A flat cover plate stands in front of a chain drive on a field machine, facing the crop. Alone it would be floppy and sharp-edged. Design the edging that turns it into a shallow cap around the shaft ends.
- The plate is 2 mm steel with round ends: 60 mm radius, 241.3 mm between their centres. The edging joins its inner face, flush with its outline.
- At both centres, washers 44 mm across with bolt heads turn inside the cap. The heads come within 9 mm of the plate, and the washers' far faces lie 20 mm from it.
- A support bracket stands inside, up to 52 mm from the long centre line. Its foot, 60 mm wide with its middle 150 mm from the upper centre, runs outward on the machine's wall, 63 mm behind the plate; with its bolt head it stands 11 mm off that wall.
- The chain runs round both centres, 37 to 52 mm behind the plate and up to 45 mm from the long centre line.
- Knocks from stalks, stones and boots; hosed down.
- 200 a year, half of them for the machine's other side, where the chain drive is a mirror image.

The edging is a strip of 2 mm DC01 on edge, laser-cut and rolled round at both ends to follow the plate. Matching the plate's thickness makes the weld between them easy, and no press tool is needed.

It is 59 mm deep, so the cap surrounds the chain, the turning washers and the bolt heads over their full depth. Standing on edge, the strip also stiffens the plate far more than extra thickness would.

The chain sets this depth. A strip of 20 mm is enough for the washers, but leaves 43 mm open to the machine's wall, and a hand can reach the running chain from the side. At 59 mm, 4 mm is left to the wall, too narrow for a finger.

A notch 64 mm wide and 8 mm deep lets the bracket's foot out, with 2 mm free at each end and 1 mm over its bolt head. Behind the notch, the bracket itself bars the way to the chain. The notch's middle lies 150 mm from the upper centre, which is 29 mm from the middle of the side toward the lower one. Half of the strips are therefore mirror images: the same flat blank, rolled the other way.

The outside radius is 60 mm, flush with the plate, so that stalks slide off. Inside, 58 mm remains from the centre line, which leaves 6 mm beside the bracket and 13 mm beside the chain.

The two ends of the strip meet in the middle of the straight side opposite the notch, with a 0.5 mm gap. There they lie flat and in line and are easily welded, while a seam in a bend would have to be forced to shape.

The part in CadQuery (millimetres):

```python
"""Guard rim."""

import cadquery as cq

SHEET = 2
CHAIN_PITCH = 12.7
CHAIN_LINKS = 56
PINION_TEETH = 17
CHAIN_WHEEL_TEETH = 19
CHAIN_CENTRES = (CHAIN_LINKS - (PINION_TEETH + CHAIN_WHEEL_TEETH) / 2) / 2 * CHAIN_PITCH
GUARD_R = 60
GUARD_RIM = 59
GUARD_SEAM = 0.5
GUARD_NOTCH = (64, 8)  # over the bracket's foot and its bolt head
GUARD_NOTCH_X = 150  # from the upper centre


def make_guard_rim(hand=1):
    """A strip rolled round both ends of the guard, with a notch in one side and its seam in the other; hand -1 is the mirror image."""
    inner_r = GUARD_R - SHEET
    rim = (
        cq.Workplane("XY")
        .center(CHAIN_CENTRES / 2, 0)
        .slot2D(CHAIN_CENTRES + 2 * GUARD_R, 2 * GUARD_R)
        .slot2D(CHAIN_CENTRES + 2 * inner_r, 2 * inner_r)
        .extrude(GUARD_RIM)
    )
    seam = (
        cq.Workplane("XY")
        .center(CHAIN_CENTRES / 2, -hand * GUARD_R)
        .rect(GUARD_SEAM, 3 * SHEET)
        .extrude(GUARD_RIM)
    )
    notch = cq.Workplane("XY", origin=(GUARD_NOTCH_X, hand * GUARD_R, GUARD_RIM)).box(
        GUARD_NOTCH[0], 3 * SHEET, 2 * GUARD_NOTCH[1]
    )
    return rim.cut(seam).cut(notch)


result = make_guard_rim()
```
